- Two of these shut in a shaft coupling under a transfer cart, one from above and one from below. They part at the axle's height. No finger may reach the coupling.
- Datum: the coupling's middle on the axle line.
- Coupling: its sleeve is 106 across and 164 long; its hubs, 72 across there, end 92 from the datum. A 55 mm shaft leaves at each end.
- Inboard, a reducer's boss, 110 across, ends 112 from the datum. At assembly its toothed hub, 88 across, slides in along the axle with the upper half already in place. The reducer's two nearest M16 screws, with heads 24 across, then go up from below, 112 inboard of the datum and 85 to each side.
- Outboard there is room up to 120.
- Support: a post's lower face 70 above the axle, with two M8 threads 40 to each side and 48 outboard.
- The lower half must come off for service.
- 480 a year.

I make both halves alike, as a folded box of 2 mm DC01; at 480 a year, laser and brake need no tool of their own. The post fixes the floor at 70 from the axle. The box is 124 wide, 120 inside, so the coupling has 7 mm at each side. Folded lips close the ends, 107 from the middle, which leaves 5 mm to the reducer's boss.

The lips carry different half-round notches. The outboard one is 65 across and leaves a ring of 5 mm round the 55 mm shaft. A notch of 76 would leave 10.5 mm. That stops a 12 mm test finger, but not a thinner one: ISO 13857 asks for 100 mm behind a slot so wide, and the hub lies 15 mm behind the lip's face. The inboard one must be 92 to let the 88 mm hub through; the boss behind it leaves a slot of 5 mm. In a box 10 mm shorter that slot would be 10 mm, which asks for 80 mm, and the hub would be about 20 mm inside.

Slots of up to 6 mm ask for 10 mm, and the hubs lie at least 15 mm inside, so no finger reaches the coupling at either end. The flanges end 103 from the middle, in the way of the reducer's screws, so their inboard corners are cut off at 45 degrees, 15 mm along each edge; the screws' heads then pass with 3.5 mm to spare.

Outward flanges give a span of 174 and take four M8 bolts that join the halves. Two more 9 mm holes in the floor meet the post. They stay unused in the lower half, which is the price of having one part.

The model, in CadQuery:

```python
"""Guard half. Two shut a coupling in; the upper one is screwed to its post. +y is outward along the axle. z = 0 is the floor's outer face, 70 from the axle, and +z points to the axle."""

import cadquery as cq

COUPLING_X = 422
GUARD_W, GUARD_H, GUARD_L, GUARD_SPAN, GUARD_LIP_W, GUARD_T, GUARD_R = 124, 70, 206, 174, 112, 2, 2
GUARD_NOTCHES = (65, 92)  # outboard, round the shaft; inboard, wide enough for the hub's teeth
GUARD_CORNER = 15  # cut off the flanges' inboard corners, which the reducer's screws pass
GUARD_FIXING = 40
GUARD_POST_X = 470
GUARD_BOLTS = [(x, y) for x in (-76, 76) for y in (-60, 60)]
CLEAR = {3: 3.2, 5: 5.5, 6: 6.6, 8: 9, 10: 11, 12: 13.5, 16: 18}  # ISO 273


def profile(plane, corners, length):
    """A bar centred on the plane, its section through corners (x, y) or (x, y, radius)."""
    body = (
        cq.Workplane(plane)
        .workplane(offset=-length / 2)
        .polyline([corner[:2] for corner in corners])
        .close()
        .extrude(length)
    )
    for x, y, radius in (corner for corner in corners if len(corner) == 3):
        middle = body.plane.toWorldCoords((x, y, length / 2)).toTuple()
        body = body.edges(cq.selectors.NearestToPointSelector(middle)).fillet(radius)
    return body


def mirrored(corners):
    """The corners of a right half, and then those of the left."""
    return [*corners, *[(-x, *rest) for x, *rest in reversed(corners)]]


def trough_section(width, height, t, r):
    """A folded U; its floor's underside lies on y = 0."""
    w = width / 2
    return mirrored([(w, 0, r + t), (w, height), (w - t, height), (w - t, t, r)])


def hat_section(width, height, span, t, r):
    """A folded trough with outward flanges; its floor's underside lies on y = 0."""
    w = width / 2
    return mirrored([(w, 0, r + t), (w, height - t, r), (span / 2, height - t), (span / 2, height), (w - t, height, r + t), (w - t, t, r)])


def folded_tray(width, height, span, length, lip_w, lip, t, r):
    """Such a trough along y, with a lip folded up at each end."""
    out = length / 2 + r + t
    tray = profile("XZ", hat_section(width, height, span, t, r), length)
    return tray.union(profile("YZ", trough_section(2 * out, lip, t, r), lip_w))


GUARD = GUARD_W, GUARD_H, GUARD_SPAN, GUARD_L, GUARD_LIP_W, GUARD_H - 1, GUARD_T, GUARD_R
GUARD_HOLES = [(x, GUARD_POST_X - COUPLING_X) for x in (-GUARD_FIXING, GUARD_FIXING)]

guard = folded_tray(*GUARD)
for d, way in zip(GUARD_NOTCHES, (1, -1)):
    guard = guard.cut(cq.Workplane("XZ", origin=(0, 0, GUARD_H)).circle(d / 2).extrude(-way * GUARD_L))
guard = guard.cut(
    cq.Workplane("XY").pushPoints(GUARD_BOLTS + GUARD_HOLES).circle(CLEAR[8] / 2).extrude(GUARD_H)
)
guard = guard.edges("|Z and (<X or >X)").edges("<Y").chamfer(GUARD_CORNER)

result = guard
```
